- In a toggle clamp for a granulator's lid, this strut passes the push from the hand lever to the hook that presses the lid down.
- Both ends turn on 4 mm pins, fixed in the lever and in the hook. Datum, with the clamp shut: the lever's pin. The hook's pin then lies 17.6 mm above it and 4 mm farther out.
- Each end works in a slot 3.24 mm wide. The slot's floor is 6.9 mm from the pin in the lever and 9 mm in the hook.
- Opening turns the strut by about 105° in the lever.
- Load: about 70 N of compression from bowl pressure, plus the push of the lid's gasket. That gasket is squeezed 1.5 mm, and the strut's length helps to set how much.
- Frequent washing. Each machine has two clamps, so 60 struts a year.

Pin spacing is the size that counts. Near dead centre, an error in it goes almost one to one into the gasket's squeeze. The blank is therefore laser cut from 304 sheet, but both eyes are drilled and reamed in one jig that fixes their distance at 18.05 mm.

- **Thickness:** 3.04 mm sheet, which leaves 0.2 mm of play in the slots.
- **Eyes:** 4.1 mm, to turn freely on 4 mm pins.
- **Outline:** a straight bar 8.5 mm wide with round ends. The ends stand 4.25 mm from the pins, clear of the slot floors at 6.9 and 9 mm, and 2.2 mm of metal surround each eye.
- **Strength:** 70 N on 4 × 3.04 mm of bearing area is about 6 MPa. The gasket's push can be many times that before the link minds.

The model, in OpenSCAD:

```openscad
// Clamp link, placed as in the shut clamp: x points out from the bowl, z up.
// The origin is the middle of the bowl's mouth, not the brief's datum: that is KNEE_PIN, the lever's pin. TAIL_PIN is the hook's.

$fn = 96;

SHEET_3 = 3.04;
LINK_PIN_D = 4;
PIN_PLAY = 0.1;
TAIL_PIN = [174, -2];
KNEE_PIN = [170, -19.6];

module slot(a, b, width) {
    hull()
        for (p = [a, b])
            translate(p) circle(d = width);
}

module cross_holes(d, pins) {
    for (p = pins)
        translate(p) circle(d = d);
}

rotate([90, 0, 0])
    linear_extrude(height = SHEET_3, center = true)
        difference() {
            slot(KNEE_PIN, TAIL_PIN, 8.5);
            cross_holes(LINK_PIN_D + PIN_PLAY, [KNEE_PIN, TAIL_PIN]);
        }
```
